Twelve disposable tips sit on the fixed cones of a hand-held pipette, and this part encloses the mechanism above them and slides 4.4 mm down to push them off. With z = 0 at the cones' ends, the cones stand 9 mm apart from x = -49.5 to 49.5 mm and widen from 4.75 mm by 0.07 mm per mm, and the 6.8 mm tip collars end at z = 7 mm; each tip resists with 6.1 N, which fades to nothing over 0.57 mm. The frame inside has a stop face at z = 10.6 mm, guide faces just above it at x = ±54.1 and y = ±9.1 mm, and a guide shaft and lugs within y = ±14.1 mm from z = 25 to 83 mm, while a sprung lid with fixing points at x = ±60 mm brings 52 N to the rim at z = 92.5 mm, or 166 N in a jam; expect 121 °C steam, ethanol wipes and 3,000 pieces a year.

A flat floor would meet all the tips at once and need 12 x 6.1 = 73 N, where 52 N is available. I bow it, lowest in the middle, so it meets them in pairs, from 0.60 to 1.37 mm of travel. The peak comes at the fourth pair, when the first three have lost part of their grip: 2 x (0.49 + 0.56 + 0.72 + 1) x 6.1 = 34 N.

The 6 mm holes clear the cones and catch each collar by 0.4 mm a side. Between them 3 mm of floor remains, 1.6 mm thick over an 18.4 mm span: 6.1 x 18.4 / 4 / 1.28 = 22 MPa. A jam shared by twelve tips gives 50 MPa; one on fewer tips is to be tested.

It is a deep cup moulded in PP-GF30, which withstands the steam. Its 1.5° draft leaves 0.2 mm of play at the guides, slightly more as it descends. A 5 mm rib on each face makes room for the guide shaft and lugs. The lid presses on the rim, so the screws in the ears only lift the casing back. Solid around these screws, the ears would be nearly 5 mm thick beside 1.1 mm walls, and would sink or form voids as they cool. So the hollow runs on around a 4.6 mm boss at each screw and leaves a 1.1 mm skin at the sides and below. The boss joins the ear's end, as the 0.3 mm between it and a 1.1 mm skin is too narrow for the mould's steel. About 3 mm remains there, and a slight sink mark may show.

CAD program (CadQuery, mm):

```python
"""Casing."""

import cadquery as cq
from math import hypot, radians, tan

SIDES = (-1, 1)
RIB_DRAFT = 0.6
PILOT = 1.8
BOSS = 4.6
CHANNELS, PITCH = 12, 9
CHANNEL_X = [(i - (CHANNELS - 1) / 2) * PITCH for i in range(CHANNELS)]
CASING_W, CASING_D, CASING_R, CASING_WALL, CASING_DRAFT = 115, 25, 3, 1.1, 1.5
CASING_Z = 7.6
BOW = 1.2
FLOOR_T = 1.6
FLOOR_Z = 10.6
SEAM_Z = 92.5
STRIP_D = 6
RIB_W, RIB_H, RIB_END, RIB_BEND = 23, 5, 12, 30
EAR_X = 60
EAR_R = 3.7
EAR_H = 10


def lean(length, angle=RIB_DRAFT):
    return abs(length) * tan(radians(angle))


def pair(*places):
    return [(s * x, z) for x, z in places for s in SIDES]


def posts(places, d, tip, root, draft=RIB_DRAFT):
    """Drafted bosses or holes along z at each (x, y), d across at the tip."""
    cone = cq.Solid.makeCone(
        d / 2,
        d / 2 + lean(root - tip, draft),
        abs(root - tip),
        cq.Vector(0, 0, tip),
        cq.Vector(0, 0, root - tip),
    )
    return cq.Workplane("XY").pushPoints(places).eachpoint(lambda loc: cone.moved(loc))


def holes(places, d, z0, z1):
    return cq.Workplane("XY", origin=(0, 0, z0)).pushPoints(places).circle(d / 2).extrude(z1 - z0)


def casing_plan(z, inset):
    less = inset + lean(SEAM_Z - z, CASING_DRAFT)
    plan = cq.Sketch().rect(CASING_W - 2 * less, CASING_D - 2 * less).vertices().fillet(CASING_R - inset)
    return plan.moved(cq.Location((0, 0, z)))


def octagon(x0, y0, x1, y1):
    """Symmetric outline through (x0, y0) at the ends and (x1, y1) at the faces."""
    points = [(x0, -y0), (x0, y0), (x1, y1), (-x1, y1), (-x0, y0), (-x0, -y0), (-x1, -y1), (x1, -y1)]
    return cq.Sketch().polygon(points + points[:1])


def rib_plan(z, inset):
    """The bevelled rib on both faces, which runs out toward the bottom."""
    out = RIB_H * (1 - (max(RIB_BEND - z, 0) / (RIB_BEND - RIB_END)) ** 2)
    x, y, bevel = RIB_W / 2 - 0.4 * inset, CASING_D / 2 - lean(SEAM_Z - z, CASING_DRAFT) + out - inset, RIB_H + 1
    plan = octagon(x + bevel, y - bevel, x, y).vertices(">Y or <Y").fillet(4 - inset)
    return plan.moved(cq.Location((0, 0, z)))


def ear_plan(z, inset):
    x, y, tip = CASING_W / 2 - CASING_R + 0.5, CASING_D / 2 - 0.6, EAR_X + EAR_R
    draft = lean(SEAM_Z - z, 3)
    less = inset + draft
    run, rise = tip - x, y - 2.6
    slant = hypot(run, rise)
    # the hollow ends just past the screws, where their bosses join the ear's end
    end = EAR_X + 1 - draft if inset else tip - less
    end_y = y + (rise * (x - end) - less * slant) / run
    plan = octagon(end, end_y, x - less * (slant - run) / rise, y - less)
    if not inset:
        plan = plan.vertices(">X or <X").fillet(4 - less)
    return plan.moved(cq.Location((0, 0, z)))


def loft(plans, ruled=False):
    wires = [plan.faces().val().outerWire() for plan in plans]
    return cq.Workplane(obj=cq.Solid.makeLoft(wires, ruled))


def casing_body(inset=0):
    radius = (CASING_W / 2) ** 2 / (2 * BOW)  # the bowed underside strips the middle tips first
    ears = loft([ear_plan(z, inset) for z in (SEAM_Z - EAR_H + inset, SEAM_Z)], ruled=True)
    ears = ears.faces("<Z").edges().fillet(3 - inset)  # keeps the skin even round the bottom edge

    bow = (
        cq.Workplane("XZ", origin=(0, 0, CASING_Z + inset * FLOOR_T / CASING_WALL + radius))
        .circle(radius)
        .extrude(CASING_D, both=True)
    )
    body = loft([casing_plan(z, inset) for z in (CASING_Z - 1, SEAM_Z)], ruled=True).intersect(bow)
    if not inset:
        body = body.faces("<Z").edges().fillet(0.8)
    return (
        body.union(loft([rib_plan(z, inset) for z in (RIB_BEND, SEAM_Z)], ruled=True))
        .union(loft([rib_plan(z, inset) for z in (RIB_END - 0.5, (RIB_END + RIB_BEND) / 2, RIB_BEND)]))
        .union(ears)
    )


stops = [(x, s * 5.5) for x, _ in pair((4 * PITCH, 0)) for s in SIDES]
bosses = posts(pair((EAR_X, 0)), BOSS, SEAM_Z, SEAM_Z - EAR_H)  # for the lid's screws

result = (
    casing_body()
    .cut(casing_body(CASING_WALL).cut(bosses))
    .union(posts(stops, 2.4, FLOOR_Z, CASING_Z + FLOOR_T))  # stop against the frame
    .cut(holes([(x, 0) for x in CHANNEL_X], STRIP_D, CASING_Z - 1, FLOOR_Z))
    .cut(posts(pair((EAR_X, 0)), PILOT - 0.1, SEAM_Z - EAR_H + 1.5, SEAM_Z))
)
```
